- Carries a servo motor on a robot's elbow and shuts the grease chamber behind it.
- Datum: the elbow's joint face; z toward the motor.
- Elbow: bore 98 mm, face 168 mm across, four M8 threads on a 140 mm circle at 0, 90, 180 and 270°. An O-ring lies in a groove of that face, just outside the bore.
- Motor: 100 mm square, 6 kg, face at z 10. Its pilot is 95 mm across and 3 high; four M8 screws on a 115 mm circle at 45° come from the motor's side.
- A 30 mm gear shaft turns in the middle at up to 4200 rpm, from z 6 inward.
- Torque on the motor: 10 N m at its peak.
- Coolant mist outside. 300 a year.

The flange centres a motor on an elbow and seals round a spinning shaft, so its diameters must share one axis. It is therefore turned, from C45, and then drilled.

A spigot 12 mm long fits the 98 mm bore. The disc over it is 160 mm across and 10 thick, which puts the motor's face at z 10, and its flat underside squeezes the O-ring. On the other side a recess of 95 mm takes the motor's pilot and is 5 mm deep, so the motor rests on its face and not on the pilot.

A 42 mm pocket holds a 30 x 42 x 7 lip seal, pressed in from the motor's side against a 4 mm rim. That rim is bored to 36, 3 mm clear of the shaft.

The motor's M8 threads go right through the 10 mm, which is 1.25 diameters: enough in steel, short in aluminium. The elbow's screws stand beside the middles of the motor's sides, where a key reaches them.

CAD program (FreeCAD, mm):

```python
"""Elbow motor flange."""

import math
import FreeCAD as App
import Part
from FreeCAD import Vector

CLEARANCE = {3: 3.4, 4: 4.5, 5: 5.5, 6: 6.6, 8: 9, 10: 11, 12: 13.5}
EDGE = 0.5
SLIP = 0.04


def polar(r, angle, x=0, y=0):
    return (x + r * math.cos(math.radians(angle)), y + r * math.sin(math.radians(angle)))


def circle_of(d, count, start=0.0):
    return [polar(d / 2, start + 360 * k / count) for k in range(count)]


ELBOW_MOTOR_PILOT = 95
ELBOW_MOTOR_CIRCLE = 115
ELBOW_BACK = 98

# A turned shape about z: (diameter, from, to) outside and inside, from below. Outside corners are chamfered.
ELBOW_FLANGE_OUTSIDE = [(ELBOW_BACK - SLIP, -12, 0), (160, 0, 10)]
ELBOW_FLANGE_INSIDE = [(36, -12, -8), (42, -8, 5), (ELBOW_MOTOR_PILOT, 5, 10)]

# Through holes from the top face: points, diameter, depth
ELBOW_FLANGE_HOLES = [
    (circle_of(140, 4), CLEARANCE[8], 10),
    (circle_of(ELBOW_MOTOR_CIRCLE, 4, 45), 8, 10),  # tapped through
]


def drill(shape, z, holes):
    tools = []
    for points, d, depth in holes:
        for x, y in points:
            tools.append(Part.makeCylinder(d / 2, depth + 0.5, Vector(x, y, z), Vector(0, 0, -1)))
    return shape.cut(tools)


def contour(steps, way, edge=EDGE):
    """(radius, z) along the outside (way 1) or the inside (way -1) of a turned shape, from below."""
    line = []
    for k, (d, z0, z1) in enumerate(steps):
        r = d / 2
        low, high = (not 0 <= j < len(steps) or way * (d - steps[j][0]) > 2 * edge for j in (k - 1, k + 1))
        line += [(r - way * edge, z0), (r, z0 + edge)] if low else [(r, z0)]
        line += [(r, z1 - edge), (r - way * edge, z1)] if high else [(r, z1)]
    return line


def turn(outside, inside):
    """Revolves a turned shape."""
    corners = contour(outside, 1) + contour(inside, -1)[::-1]
    points = [Vector(r, 0, z) for r, z in corners]
    profile = Part.Face(Part.makePolygon(points + points[:1]))
    return profile.revolve(Vector(0, 0, 0), Vector(0, 0, 1), 360)


flange = turn(ELBOW_FLANGE_OUTSIDE, ELBOW_FLANGE_INSIDE)
result = drill(flange, 10, ELBOW_FLANGE_HOLES)
Part.show(result)
```
